- Double-acting piston for a gripper cylinder: 25 mm bore, 3 to 8 bar, 80 mm stroke, up to 393 N.
- Datum: the face against the front plate, z 0, with z toward the cylinder cap.
- Ring magnet, 22 x 14 x 3, and around it an acetal wear band 24.84 outside and 3 wide. Both lie between plate and piston and must not be clamped.
- Seal: 25 x 19, 2.1 wide, for a 2.5 groove. It must stay below z 7.0, where the bore begins to widen.
- Rod: pilot 7.96, reaching z 3.0, with an O-ring of 1.2 cord on its end to be squeezed by about a fifth. An M5 countersunk screw from the cap's side holds piston, plate and rod together.
- The open stop's rubber face stands at z 9.1.
- Switches outside sense the magnet.
- Two a gripper, 2,000 a year.

Everything here is round and concentric, and the magnet must be seen from outside, so the piston is turned from 6061-T6. Hub, seal groove and pilot socket come from one chucking.

- The hub is 13.9 across and 3.1 long, 0.1 longer than the magnet. The screw's clamping force therefore goes through the hub and not the magnet.
- The body is 24.4 across, 0.3 clear of the bore, so the acetal band touches and the aluminium does not.
- After a 1 mm land comes the groove, 19 across at its floor, from z 4.1 to 6.6: just short of the widening bore.
- A 2.5 crown fills the rest to the stop at z 9.1 and gives depth for the countersink.
- The socket is 3.95 deep. Ahead of the pilot 0.95 remains for the 1.2 cord, a squeeze of 21 %, which shuts the screw hole.

The model, in CadQuery:

```python
"""Piston. Magnet hub below, seal groove above."""

import cadquery as cq

EDGE = 0.3  # edge break and lead-in
BORE_D = 25
PISTON_D = 24.4
PISTON_LAND = 1
PISTON_CROWN = 2.5
SEAL_GROOVE_D = 19
SEAL_GROOVE_W = 2.5
MAGNET_BORE = 14
MAGNET_W = 3
HUB_D, HUB_L = MAGNET_BORE - 0.1, MAGNET_W + 0.1
PISTON_L = HUB_L + PISTON_LAND + SEAL_GROOVE_W + PISTON_CROWN
PILOT_D = 8
PILOT_SOCKET = 3.95
CLEARANCE_M5 = 5.5
CSINK_D = 11.4

hub = cq.Workplane("XY").circle(HUB_D / 2).extrude(HUB_L).edges("<Z").chamfer(EDGE)
head = (
    cq.Workplane("XY", origin=(0, 0, HUB_L))
    .circle(PISTON_D / 2)
    .extrude(PISTON_L - HUB_L)
    .edges("<Z or >Z")
    .chamfer(EDGE)
)
seal_groove = (
    cq.Workplane("XY", origin=(0, 0, HUB_L + PISTON_LAND))
    .circle(BORE_D / 2)
    .circle(SEAL_GROOVE_D / 2)
    .extrude(SEAL_GROOVE_W)
)

piston = (
    hub.union(head)
    .cut(seal_groove)
    .faces(">Z")
    .workplane()
    .cskHole(CLEARANCE_M5, CSINK_D, 90)
    .faces("<Z")
    .workplane()
    .hole(PILOT_D, PILOT_SOCKET)
    .faces("<Z")
    .edges(cq.selectors.RadiusNthSelector(0))
    .chamfer(EDGE)
)

result = piston
```
